Carries torque from a dry gearmotor, through a sealed hull wall, to a paddle in pool water. Datum: the seat on the wall's wet face; positive into the hull, mm.
- Paddle hub: 6 mm bore with a flat leaving 4.5, from -17.7 to -6.9.
- Lip seal: for a 7 mm shaft, from -4.6 to -0.6, fitted last from the wet end.
- Two bearings, 8 bore, 16 outside, 5 wide, at 0.5 to 5.5 and 9.5 to 14.5.
- A fixing screw's tip stands between them at 7.5, 5.8 from the axis.
- Gearmotor: tang 3 thick, from 15.1 to 19.1, with slight misalignment.
- Up to 0.88 N·m; on another paddle, 8.2 N sideways at up to -77.
- Up to 220 rpm, chlorine and salt.
- 60,000 a year.

The wet end rules out plain steel, so I turn the shaft from 316 bar. Its steps follow the order of fitting. The 6 mm seat passes the seal's lips without touching them, then a 1.4 mm cone leads them onto the 7 mm track. The outer bearing slides over that track to its 8 mm journal without rubbing it. Track and journals are ground.

A 10 mm collar between the bearings sets their 4 mm spacing, and stays 0.8 mm clear of the screw's tip. The inner end is 7.8 mm, so the second bearing passes over it.

A slot 3.2 mm wide and 4 mm deep takes the tang with 0.2 mm of play, so misalignment doesn't load the bearings.

The flatted seat is the thinnest solid section. Sideways force there gives 8.2 N x 70 mm, about 45 MPa. Full torque gives about 49 MPa in shear, even counting only a 4.5 mm core.

CAD program (CadQuery, mm):

```python
"""Output shaft."""

import cadquery as cq

SEAL_BORE = 7
BEARING_BORE = 8
BEARING_W = 5
BEARING_Z = 0.5
BEARING_GAP = 4
SHAFT_D, SHAFT_FLAT, SHAFT_TIP, SHAFT_FLAT_L = 6, 4.5, -17.7, 10.8  # the paddle hub's seat, which passes the seal's lips without touching
SHAFT_COLLAR_D, SHAFT_FORK_D, SHAFT_END, TRACK_Z, TRACK_END, TRACK_LEAD = 10, 7.8, 18.8, -5.2, -0.3, 1.4
TANG, TANG_PLAY, TANG_L = 3, 0.2, 4  # the gearmotor's tang floats in a slot of the shaft, and takes torque only
BEARINGS_Z = (BEARING_Z, BEARING_Z + BEARING_W + BEARING_GAP)
SPIGOT_L = BEARINGS_Z[1] + BEARING_W


def shaft_profile():
    """(radius, z) from the tip: paddle hub's seat, seal's track, a journal each side of the collar, and the forked end."""
    seat, track, journal, collar, fork = (d / 2 for d in (SHAFT_D, SEAL_BORE, BEARING_BORE, SHAFT_COLLAR_D, SHAFT_FORK_D))
    return [(seat - 0.6, SHAFT_TIP), (seat, SHAFT_TIP + 1), (seat, TRACK_Z - TRACK_LEAD), (track, TRACK_Z), (track, TRACK_END), (journal, BEARING_Z),
            (journal, BEARING_Z + BEARING_W), (collar, BEARING_Z + BEARING_W), (collar, BEARINGS_Z[1]), (journal, BEARINGS_Z[1]),
            (journal, SPIGOT_L), (fork, SPIGOT_L + 0.3), (fork, SHAFT_END - 0.4), (fork - 0.4, SHAFT_END)]


shaft = (
    cq.Workplane("XZ")
    .polyline([(0, SHAFT_TIP), *shaft_profile(), (0, SHAFT_END)])
    .close()
    .revolve(360, (0, 0), (0, 1))
)
flat = (
    cq.Workplane("XY", origin=(0, SHAFT_FLAT - SHAFT_D / 2, SHAFT_TIP))
    .box(SHAFT_D, SHAFT_D, SHAFT_FLAT_L, centered=(True, False, False))
)
slot = (
    cq.Workplane("XY", origin=(0, 0, SHAFT_END - TANG_L))
    .box(TANG + TANG_PLAY, SHAFT_COLLAR_D, TANG_L, centered=(True, True, False))
)

result = shaft.cut(flat).cut(slot)
```
